- Needed: 200,000 a year, one for each side of a small indoor robot.
- It covers a rubber track, keeping fingers off, and must lift away upward with the robot's head.
- Datum: middle of the track at axle height; x outward, y along the track, z up. The floor is at z -15.5.
- Track: 24 wide, 15.5 in radius over its cleats, round axles at y ±35.7.
- Inboard, a frame plate fills x -17 to -15, 12.6 in radius round the axles.
- Outboard, a bearing plate reaches x 13.1.
- The head sits on top in a saddle of radius 22.9 about the y axis. Its bosses, 4.4 across with 1.6 pilots, come down to z 22.3 at x 0, y ±12.
- Screws with 3.8 mm heads at x -6.5, y ±20 close the head, and must be reached from below.
- Load: the 4 N robot lifted by one fender, and knocks from furniture.

The fender has to leave upward over a track, so it is a hood open below: a half capsule of radius 22.8 with a 2 mm wall, cut flat at x ±17. It clears the belt by about 3 mm above and 1.5 mm at the outer side. The flat outer side is 2 mm thick at its panel, but 3 to 3.6 mm at the discs, wedge, rim and lower corners, where it cools slowest and may sink.

The inboard side stops 1.1 mm above the frame plate, at z 13.7 and at the same radius round the axles, where its wall is 1.2 to 1.3 mm thick. Close over the plate, at 12.7, it would run out to a feather edge of 0.4 to 0.5 mm. The outboard side runs down past the axles to z -13, leaving 2.5 mm to the floor, and its inner face clears the bearing plate by about 0.4 mm.

To keep fingers off at the ends, both end walls run straight down to z -10.5, and the outer side is filled out to meet them. A hood that stopped at axle height would leave the moving track bare for 15.5 mm above the floor, and round ends on the outer side would leave a gap of 6 mm beside the track. This leaves 5 mm to the floor and still lets the fender lift away, but the walls will strike a sill higher than 5 mm before the track can climb it.

Inboard, an opening 7 mm across stays under each round end of the frame plate. The fender can't fill it, as it has to lift past the plate. I ask the frame's designer to run the plate's ends straight down too, at y ±48.3 to z -10.5, which leaves about 1 mm beside my end walls.

Two screw seats inside the crown pull it up to the head, so no screw shows. Two 4.4 mm holes let a driver through to the head's own screws.

It is the same at both ends, so turning it round fits it to the other side, and one mould makes all 200,000. I mould it in ABS: the core forms the hood from below, and a slide forms the outer side with its rings, sunken panel and wedge.

CAD program (CadQuery, mm):

```python
"""Fender. The same at both ends, so that one mould serves both sides."""

from math import pi, radians, sqrt, tan
import cadquery as cq

WALL = 2  # shells
RIB_DRAFT = 0.75
SEAM = 0.1  # between mouldings that meet
CLEAR_D = 2.3
BOSS_D = 4.4
SUNK_D = 4.4
FLANGE = 2  # under a screw's head
POD_X = 34.5
TEETH, CLEATS = 12, 33
WHEEL_R = 12
BELT_T = 2
PITCH_R = WHEEL_R + BELT_T / 2
PITCH = 2 * pi * PITCH_R / TEETH
AXLE_Y = (CLEATS - TEETH) * PITCH / 4
FENDER_R, POD_HALF, FENDER_EDGE = 22.8, 17, 2.5
SKIRT_R, SKIRT_X, PANEL_X, PANEL_TOP, PANEL_END, PANEL_CORNER = 13, 13.6, 15.5, 12.7, 3.5, 1
RING_R, CREST_R, DISC_R, DISC_X = 12.8, 11.7, 7.1, 16.6
WEDGE_FOOT, WEDGE_TOP, WEDGE_Z, WEDGE_X, WEDGE_ROUND = (13, 5.5), (7.7, 3.8), (-6, 3), 16.8, 3.5
FENDER_SCREW_Y, FENDER_SEAT = 12, 22.3
PLATE_R, PLATE_GAP = 12.6, 1.1  # nearer to the plate, the inboard wall would run out to a feather edge
END_DEEP = 10.5  # end walls below the axles, to keep fingers off the track
POST_X = 28
POST_Y = 20
UP, DOWN = cq.Vector(0, 0, 1), cq.Vector(0, 0, -1)
SIDES = (1, -1)


def lean(length, angle=RIB_DRAFT):
    """What a draft takes off over a length."""
    return length * tan(radians(angle))


def peg(at, way, d, length, draft=RIB_DRAFT):
    """A round peg of diameter d at its start, which narrows along its way by the draft."""
    at = cq.Vector(*at)
    if draft:
        return cq.Solid.makeCone(d / 2, d / 2 - lean(length, draft), length, at, way)
    return cq.Solid.makeCylinder(d / 2, length, at, way)


def hood(section, deep):
    """A section above the axles, carried along the track, round both its ends and that far down below them, with draft."""
    axle, along = cq.Vector(0, -AXLE_Y, 0), cq.Vector(1, -AXLE_Y, 0)
    face = section.faces().val().moved(cq.Workplane("XZ", origin=(0, -AXLE_Y, 0)).plane.location)
    top = cq.Solid.extrudeLinear(face, cq.Vector(0, AXLE_Y, 0))
    bend = cq.Solid.revolve(face, 90, axle, along)
    end = cq.Solid.extrudeLinear(face.rotate(axle, along, 90), cq.Vector(0, -lean(deep), -deep))
    return cq.Workplane(obj=top).union(bend).union(end).mirror("XZ", union=True)


axles = [(s * AXLE_Y, 0) for s in SIDES]

shoulder = sqrt(FENDER_R**2 - POD_HALF**2)
outside = (
    cq.Sketch()
    .segment((-POD_HALF, 0), (POD_HALF, 0))
    .segment((POD_HALF, 0), (POD_HALF, shoulder))
    .arc((POD_HALF, shoulder), (0, FENDER_R), (-POD_HALF, shoulder))
    .segment((-POD_HALF, shoulder), (-POD_HALF, 0))
    .assemble()
    .vertices(">X and (not <Y)")
    .fillet(FENDER_EDGE)
    .reset()
    .vertices("<X and (not <Y)")
    .fillet(1)
    .reset()
)

inner_r, plate_z = FENDER_R - WALL, PLATE_R + PLATE_GAP
plate_x = -sqrt(inner_r**2 - plate_z**2)
inside = (
    cq.Sketch()
    .segment((-FENDER_R, 0), (inner_r, 0))
    .arc((inner_r, 0), (0, inner_r), (plate_x, plate_z))
    .segment((plate_x, plate_z), (-FENDER_R, plate_z))
    .segment((-FENDER_R, plate_z), (-FENDER_R, 0))
    .assemble()
)

room = (
    hood(inside, SKIRT_R + 2)
    .union(
        cq.Workplane("XY", origin=(-FENDER_R, -AXLE_Y - 1, -SKIRT_R - 1))
        .box(FENDER_R + POD_HALF, 2 * AXLE_Y + 2, SKIRT_R + 1, centered=False)
    )
    .intersect(
        cq.Workplane("XZ")
        .polyline([(-30, -30), (SKIRT_X + lean(30), -30), (SKIRT_X - lean(30), 30), (-30, 30)])
        .close()
        .extrude(100, both=True)
    )
)

# skirt
skirt = (
    cq.Workplane("YZ", origin=(PANEL_X, 0, 0))
    .slot2D(2 * AXLE_Y + 2 * SKIRT_R, 2 * SKIRT_R)
    .extrude(-3)
)

# sunken panel, which runs out over the rings into round corners
half = [(AXLE_Y - CREST_R, -1), (AXLE_Y - PANEL_END - 1, PANEL_TOP - 4), (AXLE_Y - PANEL_END, PANEL_TOP)]
outline = (
    cq.Sketch()
    .polygon([*half, *((-y, z) for y, z in half[::-1]), half[0]])
    .vertices(">Y")
    .fillet(PANEL_CORNER)
    .reset()
)
panel = (
    cq.Workplane("YZ", origin=(PANEL_X, 0, 0))
    .placeSketch(outline)
    .extrude(POD_HALF - PANEL_X + 1, taper=-20)
)

part = hood(outside, END_DEEP).union(skirt).cut(panel)

for y, _ in axles:  # a ring, dished toward its disc
    ring = (
        cq.Workplane("XY", origin=(0, y, 0))
        .moveTo(POD_HALF, CREST_R)
        .radiusArc((POD_HALF - 0.8, RING_R - SEAM), -1.05)
        .lineTo(PANEL_X, RING_R)
        .lineTo(PANEL_X, 0)
        .lineTo(POD_HALF, 0)
        .close()
        .revolve(360, (0, 0), (1, 0))
    )
    dish = (
        cq.Workplane("XY", origin=(0, y, 0))
        .moveTo(DISC_X - 0.7, DISC_R + 0.4)
        .radiusArc((POD_HALF, CREST_R - 0.7), -6)
        .lineTo(POD_HALF + 1, CREST_R - 0.7)
        .lineTo(POD_HALF + 1, 0)
        .lineTo(DISC_X, 0)
        .lineTo(DISC_X, DISC_R - 0.2)
        .lineTo(DISC_X - 0.7, DISC_R)
        .close()
        .revolve(360, (0, 0), (1, 0))
    )
    part = part.union(ring).cut(dish)

wedge = []
for x, (foot, top), drop in ((PANEL_X, WEDGE_FOOT, 0), (WEDGE_X, WEDGE_TOP, 0.3)):  # wedge, with round shoulders
    low, high = WEDGE_Z[0] + drop / 3, WEDGE_Z[1] - drop
    wedge.append(
        cq.Sketch()
        .polygon([(-foot, low), (foot, low), (top, high), (-top, high), (-foot, low)])
        .vertices(">Y")
        .fillet(WEDGE_ROUND)
        .reset()
        .moved(cq.Location(cq.Vector(0, 0, x)))
    )
part = part.union(cq.Workplane("YZ").placeSketch(*wedge).loft(ruled=True))

part = part.cut(room)

# draft on the inboard side
part = part.cut(
    cq.Workplane("XZ")
    .polyline([(-POD_HALF - lean(30), -30), (-POD_HALF + lean(30), 30), (-30, 30), (-30, -30)])
    .close()
    .extrude(100, both=True)
)

for s in SIDES:  # screw seats under the head
    y = s * FENDER_SCREW_Y
    part = (
        part.union(peg((0, y, FENDER_SEAT - 1), DOWN, 6, FLANGE - 1))
        .cut(peg((0, y, FENDER_SEAT), UP, BOSS_D + 2 * SEAM, 1, -10))
        .cut(peg((0, y, FENDER_SEAT), DOWN, CLEAR_D, FLANGE, 0))
        .cut(peg((POST_X - POD_X, s * POST_Y, FENDER_R), DOWN, SUNK_D, 5, 0))  # lets a driver through to the head's own screw
    )

result = part
```
